- Covers a toy's switch board behind its two battery bays, and holds the board down. Measure y outward from the toy's centre and z from the deck.
- Board: top at z 2.6, on bosses at (±10.2, 32.2) for 2.2 x 8 mm screws with 4.2 mm heads. At least 4.5 mm of thread must enter the bosses, which start at z 1.6.
- Switch: body up to z 9; knob 3.9 mm square at y 33.3, up to z 14, sliding 2.2 mm along x. A plug inside y 24.5 must stay free.
- The bays end at y 28.7, and their inner walls stand at x ±10. One holds a plus contact and the other a minus, near y 27 and up to about z 12.5. Each inner wall has a slit there, from 0.4 mm wide at the deck to 1.4 mm at the wall's top, z 11.5. Through it the contact's strap runs in over the board to x ±5.9, up to z 5.6. No straight pin may join the two contacts (IEC 62115).
- Room: x ±19, and 42 mm from the centre.
- One per toy, 200,000 a year.

This is a shell 34 mm wide and 10.5 mm high with 1.2 mm walls, injection moulded in ABS and open below and toward the bays. Its roof clears the switch body by 0.3 mm. A slot of 7.1 x 4.7 mm lets the knob travel and stand 3.5 mm proud for a finger.

Two wells reach down to the board and clamp it, so the screws that hold the cover hold the board too. Each well's floor is 2.4 mm thick; with the 1 mm board, an 8 mm screw has 4.6 mm left for its boss.

A tongue runs in between the bays, cut away below z 4.1 to clear the board. On the roof there, a fin 1.2 mm thick rises to z 14, higher than both contacts, and stands in the way of a straight pin above the roof.

Under the roof the tongue's sides are open from the roof's underside at z 9.3 down to the board. With the fin alone, a thin pin that slants down from one bay would pass through both slits and join the contacts. So a rib 1.2 mm thick stands under the fin, from the tongue to y 28.7 and down to z 2.9, which leaves 0.3 mm over the board, too little for a pin of 0.5 mm. The board's designer is asked to keep a strip 2 mm wide beneath it free of parts, along the board's middle from y 25 to 29.

The part in CadQuery (millimetres):

```python
"""Rear cover. z = 0 is the deck. It is drawn toward -y, so y outward from the toy's centre is -y here; half a turn about z puts it in place."""

import math
import cadquery as cq

wall = 1.5
thin = 1.2
draft = 0.6
play = 0.1  # on each side of a moulded fit
lead_in = 0.3
bay_x = 18.8
bay_w = 17.6
bay_l = 57.4
bay_in = bay_x - bay_w / 2
cover_r = 39.5
cover_x = 17
cover_round = 2
cover_corner = 3.5
tongue_y = 24.7
rear_cover_h, well_d, well_wall, well_floor = 10.5, 4.5, 0.9, 2.4
fin_h = 14
rear_screw = (10.2, 32.2)
screw_clear = 2.4
board_t = 1
standoff_h = 1.6
switch_y = 33.3
switch_travel = 2.2
knob = 3.9


def lean(height, angle=draft):
    """How far a drafted wall leans over that height."""
    return abs(height) * math.tan(math.radians(angle))


def pair(x, y):
    return [(-x, y), (x, y)]


def bore(d, mouth, end):
    """A core pin's hole from z = mouth down to z = end, with a lead-in at its mouth. Drafted, it is d at its end."""
    r = d / 2
    wide = r + lean(end - mouth)
    return (
        cq.Workplane("XZ")
        .polyline([(0, mouth), (0, end), (r, end), (wide, mouth - lead_in), (wide + lead_in, mouth)])
        .close()
        .revolve(360, (0, 0), (0, 1))
    )


def cover_form(height, inset):
    r, x = cover_r - inset, cover_x - inset
    # The corner rounds touch both the sides and the front arc
    corner_x = cover_x - cover_corner
    corner_y = -math.sqrt((cover_r - cover_corner) ** 2 - corner_x**2)
    reach = r / (cover_r - cover_corner)
    arc_x, arc_y = corner_x * reach, corner_y * reach
    return (
        cq.Workplane("XY")
        .moveTo(-x, 0)
        .lineTo(-x, corner_y)
        .tangentArcPoint((-arc_x, arc_y), relative=False)
        .threePointArc((0, -r), (arc_x, arc_y))
        .tangentArcPoint((x, corner_y), relative=False)
        .lineTo(x, 0)
        .close()
        .extrude(height - inset, taper=2 * draft)
        .faces(">Z")
        .edges("not >Y")
        .fillet(cover_round - inset)
    )


def cover(height):
    """A cover on the -y side of the toy's centre, open toward the bays, with a tongue between them."""
    tongue = (
        cq.Workplane("XY", origin=(0, -tongue_y - thin / 2, height - thin))
        .rect(2 * bay_in + 1, thin)
        .extrude(thin - height, taper=draft)
    )
    bays = (
        cq.Workplane("XY", origin=(0, -bay_l / 2 - 2 * play, 0))
        .box(3 * cover_x, cover_r, height, centered=(True, False, False))
        .cut(
            cq.Workplane("XY", origin=(0, -tongue_y - cover_r, 0))
            .box(2 * (bay_in - 2 * play), cover_r, height, centered=(True, False, False))
        )
    )
    return (
        cover_form(height, 0)
        .cut(cover_form(height, thin))
        .union(tongue)
        .cut(bays)
        # Its foot clears the deck's fillets
        .edges("<Z")
        .filter(lambda edge: edge.Center().y > -bay_l / 2 - 3 * play)
        .chamfer(lead_in)
    )


# Its two screw wells clamp the board, and a slot lets the switch's knob through
foot = standoff_h + board_t
screws = pair(rear_screw[0], -rear_screw[1])
tongue_gap = (
    cq.Workplane("XY", origin=(0, -tongue_y - thin / 2, 0))
    .box(2 * bay_in, 2 * thin, foot + wall, centered=(True, True, False))
)
pegs = (
    cq.Workplane("XY", origin=(0, 0, rear_cover_h - thin))
    .pushPoints(screws)
    .circle((well_d + 2 * well_wall + play) / 2)
    .extrude(foot + thin - rear_cover_h, taper=draft)
)
well = bore(well_d, rear_cover_h, foot + well_floor).val()
wells = cq.Workplane("XY").pushPoints(screws).eachpoint(lambda loc: well.moved(loc))
screw_holes = cq.Workplane("XY").pushPoints(screws).circle(screw_clear / 2).extrude(rear_cover_h)
slot = (
    cq.Workplane("XY", origin=(0, -switch_y, rear_cover_h - thin))
    .box(knob + switch_travel + 1, knob + 0.8, thin, centered=(True, True, False))
)
rear = cover(rear_cover_h).cut(tongue_gap).union(pegs).cut(wells).cut(screw_holes).cut(slot)

# A fin stands between the plus and minus contacts, against a straight pin above the roof (IEC 62115)
fin_l = bay_l / 2 - tongue_y
fin = (
    cq.Workplane("XY", origin=(0, -tongue_y - fin_l / 2, rear_cover_h))
    .rect(thin, fin_l)
    .extrude(fin_h - rear_cover_h, taper=2 * draft)
    .faces(">Z")
    .edges()
    .fillet(0.4)
)

# Under the roof a rib carries on from the fin, almost to the board, against a pin through the slits for the contacts' straps
rib_l = fin_l - thin / 2
rib = (
    cq.Workplane("XY", origin=(0, -bay_l / 2 + rib_l / 2, rear_cover_h - thin))
    .rect(thin, rib_l)
    .extrude(foot + 3 * play + thin - rear_cover_h, taper=draft)
)

result = rear.union(fin).union(rib)
```
